The iron base of a spray robot is open underneath, and this part closes it against paint mist and wash water. Measured up from the floor, the casting's seat faces down at 10 mm, inside a round recess of Ø398; it has an opening of Ø352, a foam ring in a groove out to Ø364 that stands 0.5 mm proud, and eight M5 threads, 11 mm deep, evenly spaced on a Ø376 circle. The only load is a few kilograms of loose cable, nothing may touch the floor, and 300 are needed a year.

Part and screw heads share the 10 mm between seat and floor. A flat disc 3 mm thick leaves 7 mm; an M5 cap head takes 5, so 2 mm stay free.

The disc is Ø396, which gives 1 mm of room all round in the recess. Eight 5.5 mm holes match the threads and keep 7 mm of metal to the edge. The screws lie outside the foam ring, so they need no seals of their own. The disc presses the foam flush and then rests on the iron, which sets the squeeze.

It is laser-cut from S235 sheet: one outline and eight holes, with no bend and no tool to pay for. Paint protects it from wash water.

The model, in build123d:

```python
"""Floor plate. Its underside is at z = 0, which lies 7 mm above the floor."""

import math
from build123d import *

CLEAR = {3: 3.4, 4: 4.5, 5: 5.5, 6: 6.6, 8: 9, 10: 11, 12: 13.5, 16: 17.5}
FLOOR_D = 396
FLOOR_PCD = 376
FLOOR_T = 3


def polar(r, angle):
    return r * math.cos(math.radians(angle)), r * math.sin(math.radians(angle))


def circle(pcd, count, start=0):
    return [polar(pcd / 2, start + 360 * k / count) for k in range(count)]


def disc(d, at=(0, 0)):
    return Pos(*at) * Face(Wire.make_circle(d / 2))


FLOOR_SCREWS = circle(FLOOR_PCD, 8, 22.5)
outline = disc(FLOOR_D)
thickness = FLOOR_T
holes = FLOOR_SCREWS
d = CLEAR[5]
opening = None

with BuildPart() as p:
    with BuildSketch():
        add(outline)
        if opening:
            add(opening, mode=Mode.SUBTRACT)
        if holes:
            with Locations(*holes):
                Circle(d / 2, mode=Mode.SUBTRACT)
    extrude(amount=thickness)

result = p.part
```
